A printed shell round a pilot's shin is too soft to hold the leg by itself; this part backs it and takes the load to one side. Seen from above, with the leg's middle as origin, the shell is a U 115 mm wide, its front 75 mm ahead, with 43 mm corner radii. The part lies between two ridges on the shell, 42.4 mm apart in height. On the outer side two 12 mm steel rods point forwards, 67 mm from the middle and 24 mm apart in height, out of a bracket whose front face is 29 mm ahead of the middle. The rods stand out about 39 mm, 11.9 mm thick there, and the part must slide on and off them. An M6 ring screw in the end of the upper rod, with a 20 mm collar, holds it against the bracket; without that screw the shin would push it off. On the inner side it takes a strap's metal eye on three M4 screws, 13 mm apart and 38 mm ahead of the middle. The shin pushes forward with up to 2 kN; the strap pulls back with up to 1 kN. The shell needs two M4 screws at its front, and a pull ring an M6 thread. Two a year.

All the load leaves by the outer side, so this is a hook, thick near the rods and thin at its far end. I mill it from 7075 plate, 42 mm high, to the shell's own outline.

On the outer side a lug, 19 mm wide and 40 mm long, takes both rods in fitted bores. The long bores keep the hoop from rocking and let it slide off straight. The front is 9.5 mm thick and the arm that carries the strap's eye 5.5 mm, because bending grows from the eye towards the lug.

The strap sets the size. Its 1 kN acts 72 mm from the two M4 holes at the front, where 34 × 9.5 mm of metal is left: about 140 MPa. At the corner by the lug the wall has grown to 11 mm and sees much the same. The shin's 2 kN gives about 115 MPa there. The M6 thread for the pull ring sits beside the shell's screws.

CAD program (build123d, mm):

```python
"""Shin cuff hoop."""

import math
from functools import cache
from build123d import *

LEAD_IN = 0.4
WEBBING = 2
UP = (Align.CENTER, Align.CENTER, Align.MIN)


def post(d, z0, z1, spots=((0, 0),), on=Plane.XY, mode=Mode.ADD):
    with Locations(*[Location(on) * Pos(x, y, min(z0, z1)) for x, y in spots]):
        Cylinder(d / 2, abs(z1 - z0), align=UP, mode=mode)


def bore(d, z0, z1, spots=((0, 0),), on=Plane.XY):
    post(d, z0, z1, spots, on, Mode.SUBTRACT)


def sink(d, depth, mouth, way, spots=((0, 0),), on=Plane.XY):
    """A 90 degree countersink, d across at the face, running into it along way."""
    with Locations(*[Location(on) * Pos(x, y, mouth) * Rot(0 if way > 0 else 180, 0, 0) for x, y in spots]):
        Cone(d / 2, d / 2 - depth, depth, align=UP, mode=Mode.SUBTRACT)


def seat(d, mouth, floor, spots=((0, 0),), on=Plane.XY):
    """A fitted bore with its lead-in."""
    bore(d, mouth, floor, spots, on)
    sink(d + 2 * LEAD_IN, LEAD_IN, mouth, floor - mouth, spots, on)


def corners(points):
    """Each corner (x, y, radius) of an outline as the start, middle and end of its round."""
    out = []
    for before, here, after in zip(points[-1:] + points[:-1], points, points[1:] + points[:1]):
        p, radius = Vector(*here[:2]), here[2] if len(here) > 2 else 0
        u, v = (Vector(*before[:2]) - p).normalized(), (Vector(*after[:2]) - p).normalized()
        half = math.radians(u.get_angle(v)) / 2
        reach = radius / math.tan(half) if radius else 0
        out.append((p + u * reach, p + (u + v).normalized() * (radius / math.sin(half) - radius), p + v * reach) if radius else (p, p, p))
    return out


def outline(*points):
    """A face of straight sides and round corners."""
    rounds, edges = corners(list(points)), []
    for (a, m, b), following in zip(rounds, rounds[1:] + rounds[:1]):
        if (a - b).length > 1e-6:
            edges.append(Edge.make_three_point_arc(a, m, b))
        if (b - following[0]).length > 1e-6:
            edges.append(Edge.make_line(b, following[0]))
    face = Face(Wire(edges))
    return face if face.normal_at().Z > 0 else -face


def slab(face, z0, z1, on=Plane.XY, mode=Mode.ADD):
    extrude(Location(on) * Pos(0, 0, z0) * face, amount=z1 - z0, dir=on.z_dir, mode=mode)


SIDE = Plane.YZ  # sketches in y and z, raised along x
FRONT = Plane.XZ  # sketches in x and z, raised along -y
SHIN_BRACKET_H = 42
SHIN_BRACKET_FOOT = (-29, 22)
CLAMP_HOLES = {25: (7, -7), 38: (0, 13, -13), 50: (15, -15), 80: (0, 28, -28)}  # by the strap's width
STRAP_END = 20
STRAP_EYE_BAR = 18
SHIN_HALF = 57.5
SHIN_FRONT = -75
SHIN_R = 43
SHIN_HOOP_FRONT = -84.5
SHIN_EYE = (-63, -38)
SHIN_ROD_X, SHIN_ROD_D, SHIN_RODS, SHIN_LUG, SHIN_LUG_W = 67, 12, (12, -12), 40, 19
SHIN_SCREWS, SHIN_RING = [(7, 12), (7, -12)], (-10, 0)
CALF_STRAP = {"path": [(SHIN_EYE[0] + WEBBING / 2, SHIN_EYE[1] + STRAP_EYE_BAR), (SHIN_EYE[0] + WEBBING / 2, 58, 45), (75, 58, 30), (75, -6)], "width": 38, "t": WEBBING, "tail": -165, "screws": [-STRAP_END]}


@cache
def make_shin_cuff_hoop():
    """Its lug slides on the bracket's two rods, and its far end carries the calf strap's eye."""
    face, lug, half = SHIN_BRACKET_FOOT[0], SHIN_ROD_X + SHIN_LUG_W / 2, SHIN_BRACKET_H / 2
    with BuildPart() as piece:
        slab(outline((lug, face, 1), (lug, face - SHIN_LUG, 2), (54, face - SHIN_LUG, 6.5), (36, SHIN_HOOP_FRONT, 30), (-34, SHIN_HOOP_FRONT, 30), (SHIN_EYE[0], -50, 12), (SHIN_EYE[0], face, 1),
                     (-SHIN_HALF, face, 1), (-SHIN_HALF, SHIN_FRONT, SHIN_R), (SHIN_HALF, SHIN_FRONT, SHIN_R), (SHIN_HALF, face, 1)), -half, half)
        seat(SHIN_ROD_D, -face, -face + SHIN_LUG, [(SHIN_ROD_X, z) for z in SHIN_RODS], FRONT)
        bore(4, -SHIN_FRONT, -SHIN_HOOP_FRONT, SHIN_SCREWS, FRONT)
        bore(6, -SHIN_FRONT, -SHIN_HOOP_FRONT, [SHIN_RING], FRONT)
        bore(4, SHIN_EYE[0], 3 - SHIN_HALF, [(SHIN_EYE[1], z) for z in CLAMP_HOLES[CALF_STRAP["width"]]], SIDE)
    return piece.part


result = make_shin_cuff_hoop()
```
